Part: the contact that joins the plus end of one AA cell to the minus end of the next in a toy's battery bay.

Take as datum the foot of its slot, midway between the two cells, on the face towards them. The slot lies between two plastic posts: 24 wide, 0.28 deep, open at the top, with posts 7 high. The cells' axes are 15.1 below the datum and 7.35 to either side, and their ends stand 2.75 in front of it. The bay's roof, from 6.0 to 7.6 below the datum, has a window 5.8 wide over each cell, from 4.5 in front of the datum to 0.4 behind it. Cells are pushed in from below. Seen from the cells, the plus end is on the right and the minus end on the left.

Cell length varies from 49.2 to 50.5. The minus end needs at least 1.5 N, and no more than about 5 N on the longest cell. Behind the plus end, a plastic prop stands 0.28 in front of the datum. We use 200,000 a year.

One strip has to be plate, conductor and two springs, so I stamp it from 0.3 mm spring steel, nickel plated for contact.

The plate is 24 x 7 mm and fills the slot. A 0.2 mm barb on each edge bites into the posts and holds it.

Two fingers, 5 mm wide, pass the windows with 0.4 mm a side. The plus finger leans out by 11.5° and the minus finger by 18.2°; each reaches its crest within 0.1 mm of the cell's axis, 15.1 mm down. Over the 15.1 mm from the plate's foot to the crest the rate is 3EI/L³ = 2.0 N/mm, so the 1.3 mm spread in cell length changes the force by 2.6 N, which fits between 1.5 and 5 N. At 5 N the root sees 5 x 15.1/0.075 = 1000 MPa; soft brass would stay bent.

Below the crest the tip turns back, so a cell coming from below slides past it; at the plus end the tip rests on the prop. The plus crest is drawn 0.15 mm into the cell's end. The plus end rests there, 2.9 mm in front of the datum, so the shortest cell's minus end stands at 3.7 mm, 0.8 mm beyond the reach of a second finger bent alike. I therefore bend the minus finger (at -X) 6.7° further, so that its free crest stands 4.6 mm in front. It presses with 0.9 x 2.0 = 1.8 N on the shortest cell and 2.2 x 2.0 = 4.4 N on the longest, and springs back 0.1 mm as it passes the window.

The minus finger's tip is shorter and steeper than the other. Free, it ends 2.3 mm in front, behind the longest cell's end at 2.4 mm, so that cell doesn't catch on it. Pressed back by that cell, it just clears the bay's wall, 0.62 mm behind the datum.

CAD program (CadQuery, mm):

```python
"""Contact bridge. The origin is the brief's datum: X along the slot, Y up, Z towards the cells."""

from math import cos, radians, sin
import cadquery as cq

CELL_L = 50.3
CELL_PITCH = 14.7
STRIP_T, STRIP_BEND_R, FINGER_W, CONTACT_X, CONTACT_H = 0.3, 1.2, 5, 27.9, 7
BARB = 0.2
BARB_AT = (1.5, 3)
FINGER_ROOT = 0.6
FINGER_BEND = 11.5
FINGER_TIP = 3.8
FINGER_TIP_BEND = 45
FINGER_PRELOAD = 6.7                    # the minus finger, at -X, leans out this much further
MINUS_TIP, MINUS_TIP_BEND = 2.2, 70     # its tip ends behind the longest cell's end, and clears the bay's wall when pressed
FINGER_PRESS = 0.15
BRIDGE_W = 24


def barb(half, way):
    """The corners (across, up) of the barb on one edge of a contact."""
    return [(way * half, BARB_AT[0]), (way * (half + BARB), BARB_AT[1]), (way * half, BARB_AT[1])]


def finger_length():
    """The straight of a contact finger whose crest presses on the cell's end."""
    a, r = radians(FINGER_BEND), STRIP_BEND_R + STRIP_T
    return (CONTACT_X - CELL_L / 2 + FINGER_PRESS - (STRIP_BEND_R + r) * (1 - cos(a))) / sin(a)


def offset(point, lean, across, along=0):
    """The point (Y, Z) moved across and along a strip that leans out by an angle."""
    a = radians(lean)
    return (point[0] + across * sin(a) - along * cos(a), point[1] + across * cos(a) + along * sin(a))


def finger(x, lean, tip_bend, tip):
    """A contact finger, bent at its knee and at its crest."""
    inner, outer = STRIP_BEND_R, STRIP_BEND_R + STRIP_T
    knee = (-FINGER_ROOT, STRIP_BEND_R)
    crest = offset(knee, lean, -(inner + outer), finger_length())
    end = lean - tip_bend
    return (
        cq.Workplane("YZ", origin=(x, 0, 0))
        .moveTo(0, 0)
        .lineTo(-FINGER_ROOT, 0)
        .threePointArc(offset(knee, lean / 2, -inner), offset(knee, lean, -inner))
        .lineTo(*offset(crest, lean, outer))
        .threePointArc(offset(crest, lean - tip_bend / 2, outer), offset(crest, end, outer))
        .lineTo(*offset(crest, end, outer, tip))
        .lineTo(*offset(crest, end, inner, tip))
        .lineTo(*offset(crest, end, inner))
        .threePointArc(offset(crest, lean - tip_bend / 2, inner), offset(crest, lean, inner))
        .lineTo(*offset(knee, lean, -outer))
        .threePointArc(offset(knee, lean / 2, -outer), (-FINGER_ROOT, -STRIP_T))
        .lineTo(0, -STRIP_T)
        .close()
        .extrude(FINGER_W / 2, both=True)
    )


width = BRIDGE_W
fingers = (-CELL_PITCH / 2, CELL_PITCH / 2)

contact = (
    cq.Workplane("XY", origin=(0, 0, -STRIP_T))
    .box(width, CONTACT_H, STRIP_T, centered=(True, False, False))
    .edges("|Z")
    .fillet(STRIP_T)
)
for way in (1, -1):
    contact = contact.union(
        cq.Workplane("XY", origin=(0, 0, -STRIP_T)).polyline(barb(width / 2, way)).close().extrude(STRIP_T)
    )

# The minus finger, then the plus finger
shapes = ((FINGER_BEND + FINGER_PRELOAD, MINUS_TIP_BEND, MINUS_TIP), (FINGER_BEND, FINGER_TIP_BEND, FINGER_TIP))
for x, (lean, tip_bend, tip) in zip(fingers, shapes):
    contact = contact.union(finger(x, lean, tip_bend, tip))

result = contact
```
